- Hot outlet end of a levitated vacuum pump: joins housing, column and backing port, and gathers gas leaving all round the drag stage.
- Datum: housing joint, on the axis; depths downward; port toward −y; angles from +x; mm.
- Housing: flat foot, 295.2 to 340.8; M8 threads on 319, every 30° from 15°, but 60° for 75°.
- Drag stage: 227.84 spigot, 4 deep; 210 neck, 18 deep; six M6 on 243, from 0°.
- Cooled column: 109.84 spigot, 39 deep; 172 flange under an insulating ring, top 49 deep; six M6 on 160, from 0°.
- Port stub: axis 28 deep, face y −164; 42.84 spigot; 39 bore; M6 at ±26, ±17; 200 N down.
- 750 W band: 338 bore, 15.5 to 65.5 deep; M5 at −111.5°, −71°, 32 deep.
- Underside, 73 deep: M5 (−38,−132), (−38,−97), (−52,−102) for the protective earth on bare metal, (101.4,35.6), (84,67.1); M4 (120,18), (103,−69); M8 probe (−116.9,−67.5), 30 long.
- Chlorine, 80 °C; 400 yearly.

The gas must leave hot, and the cooled column must not draw that heat away. I turn the base from aluminium 6061-T6, which spreads the band's heat all round, and anodise it because it meets chlorine. A spot 12 mm across round the earth screw, at (−52,−102) on the underside, is masked and stays bare: the film insulates, and the band runs on 230 V.

A ring channel 20 mm wide and 25 mm deep lies under the drag stage, within the height of the band. Gas from every side runs through it to one 39 mm port bore.

The column's 172 mm flange sits in a 175 mm recess. The 1.5 mm of air round it leaves the insulating ring as the main heat path.

The housing's O-ring groove is 2.7 mm deep for a 3.5 mm cord, a squeeze of 0.8 / 3.5 = 23%. It lies inside the screw circle, so the through holes stay outside the vacuum. All tapped holes are blind for the same reason. A flat cut 5 mm into the rim gives the port's seal an even face.

The part in CadQuery (millimetres):

```python
"""Base.

The origin is on the axis in the underside, z up; the housing joint is at z = 73.
Levels named _Z, and BOSS_TOP, count from the pump's foot, 90 below the underside.
Angles named _A count from the port (-y), not from +x.
"""

from math import cos, radians, sin
import cadquery as cq

PITCH = {3: 0.5, 4: 0.7, 5: 0.8, 6: 1, 8: 1.25, 16: 2}
CLEAR = {3: 3.4, 4: 4.5, 5: 5.5, 6: 6.6, 8: 9, 16: 17}
EDGE = 0.6


def circle(pcd, n, start=0):
    return [(pcd / 2 * cos(a), pcd / 2 * sin(a)) for a in (radians(start + 360 * k / n) for k in range(n))]


def inward(angle, r, z):
    """A workplane whose z points towards the pump's axis."""
    a = radians(angle)
    return cq.Workplane(cq.Plane((r * sin(a), -r * cos(a), z), (0, 0, 1), (-sin(a), cos(a), 0)))


BASE_Z = 90
HOUSING_Z = 163
HOUSING_BOLTS = [circle(319, 1, 60 if a == 75 else a)[0] for a in range(15, 360, 30)]
STUB_Z = 135
STUB_FLAT = 164
STUB_BORE = 39
STUB_FLATS = 54
STUB_SPIGOT_D, STUB_SPIGOT_H, STUB_SEAL_D, SEAL_H = 43, 4, 49.6, 1.9
STUB_BOLTS = [(x, y) for x in (-26, 26) for y in (-17, 17)]
SEAT_Z = 99
SEAT_H = 12
SEAT_D = 172
SPIGOT_D = 110
SEAT_BOLTS = circle(160, 6)
HEAT_BREAK_H = 3  # passes 8 W/K from the base to the water: a pumping load can leave, and the heater still holds 80 C
BASE_D, BOSS_TOP, GUTTER_D, GUTTER_BORE, GUTTER_Z, BOLT_SINK_D, BOLT_SINK_H = 338, 138, 228, 188, 113, 14, 11
BASE_H = HOUSING_Z - BASE_Z
SEAT_FACE = SEAT_Z + SEAT_H + HEAT_BREAK_H - BASE_Z
GROOVE_D, GROOVE_BORE, GROOVE_H = 305.4, 296, 2.7
DRAG_BOLTS = circle(243, 6)
WATER_A = 119
BRACKET_R = 127
BRACKET_BOLTS = [(-18, 21), (18, 21)]
HEATER_SCREW_Z = 131
HEATER_SCREW_A = 21.5
ANCHOR_SCREW_A = 19
CASE_Y = -141
CASE_L = 53
PARTITION_X = -38
CASE_BOLTS = [(PARTITION_X, y) for y in (9, CASE_L - 9)]
PROBE_AT = circle(270, 1, -150)
PROBE_L = 30
PROBE_HOLE = 3.2
CLIP_AT = [(120, 18), (103, -69)]
CLIP_TAP = (4, 10)
EARTH_AT = [(-52, CASE_Y + 39)]

# workplanes on the faces of the base, each with its z pointing into the metal
BOTTOM = cq.Workplane("XY")
SEAT = cq.Workplane("XY", origin=(0, 0, SEAT_FACE))
TOP = cq.Workplane(cq.Plane((0, 0, BASE_H), (1, 0, 0), (0, 0, -1)))
PORT = cq.Workplane(cq.Plane((0, -STUB_FLAT, STUB_Z - BASE_Z), (1, 0, 0), (0, 1, 0)))
BRACKET = BOTTOM.transformed(rotate=(0, 0, WATER_A))

PORT_BORES = [(STUB_BORE, STUB_FLAT - GUTTER_BORE / 2 - 4), (STUB_SPIGOT_D, STUB_SPIGOT_H + 0.5), (STUB_SEAL_D, SEAL_H)]
BASE_TAPS = [
    (PORT.pushPoints(STUB_BOLTS), 6, 12),
    (SEAT.pushPoints(SEAT_BOLTS), 6, 12),
    (TOP.pushPoints(DRAG_BOLTS), 6, 14),
    (inward(-HEATER_SCREW_A, BASE_D / 2, HEATER_SCREW_Z - BASE_Z), 5, 12),
    (inward(ANCHOR_SCREW_A, BASE_D / 2, HEATER_SCREW_Z - BASE_Z), 5, 12),
    (BOTTOM.pushPoints([(x, CASE_Y + y) for x, y in CASE_BOLTS]), 5, 14),
    (BRACKET.pushPoints([(x, y - BRACKET_R) for x, y in BRACKET_BOLTS]), 5, 11),
    (BOTTOM.pushPoints(EARTH_AT), 5, 11),
    (BOTTOM.pushPoints(CLIP_AT), *CLIP_TAP),
    (BOTTOM.pushPoints(PROBE_AT), 8, 10),
]


def hole(places, d, depth):
    return places.circle(d / 2).extrude(depth)


def core_depth(d, depth):
    return depth + 3 * PITCH[d]


def tapped(places, d, depth):
    return hole(places, d, depth).union(hole(places, d - PITCH[d], core_depth(d, depth)))


# half section, with its square outer edges chamfered
part = (
    cq.Workplane("XZ")
    .polyline([
        (BASE_D / 2 - EDGE, 0),
        (BASE_D / 2, EDGE),
        (BASE_D / 2, BASE_H - EDGE),
        (BASE_D / 2 - EDGE, BASE_H),
        (GUTTER_D / 2 + EDGE, BASE_H),
        (GUTTER_D / 2, BASE_H - EDGE),
        (GUTTER_D / 2, GUTTER_Z - BASE_Z),
        (GUTTER_BORE / 2, GUTTER_Z - BASE_Z),
        (GUTTER_BORE / 2, BOSS_TOP - BASE_Z),
        (SPIGOT_D / 2 + EDGE, BOSS_TOP - BASE_Z),
        (SPIGOT_D / 2, BOSS_TOP - BASE_Z - EDGE),
        (SPIGOT_D / 2, SEAT_FACE + EDGE),
        (SPIGOT_D / 2 + EDGE, SEAT_FACE),
        ((SEAT_D + 3) / 2, SEAT_FACE),
        ((SEAT_D + 3) / 2, EDGE),
        ((SEAT_D + 3) / 2 + EDGE, 0),
    ])
    .close()
    .revolve(360, (0, 0, 0), (0, 1, 0))
)

# seal groove in the top face
part = part.cut(TOP.circle(GROOVE_D / 2).circle(GROOVE_BORE / 2).extrude(GROOVE_H))

# flat and bores of the port
part = part.cut(
    cq.Workplane("XY")
    .box(BASE_D, 10, BASE_H, centered=(True, False, False))
    .translate((0, -STUB_FLAT - 10, STUB_Z - BASE_Z - STUB_FLATS / 2 - 1))
)
for d, depth in PORT_BORES:
    part = part.cut(hole(PORT, d, depth))

# housing bolts, sunk from below
part = part.cut(hole(BOTTOM.pushPoints(HOUSING_BOLTS), CLEAR[8], BASE_H))
part = part.cut(hole(BOTTOM.pushPoints(HOUSING_BOLTS), BOLT_SINK_D, BOLT_SINK_H))

for tap in BASE_TAPS:
    part = part.cut(tapped(*tap))
part = part.cut(hole(BOTTOM.pushPoints(PROBE_AT), PROBE_HOLE, PROBE_L + 0.5))

result = part
```
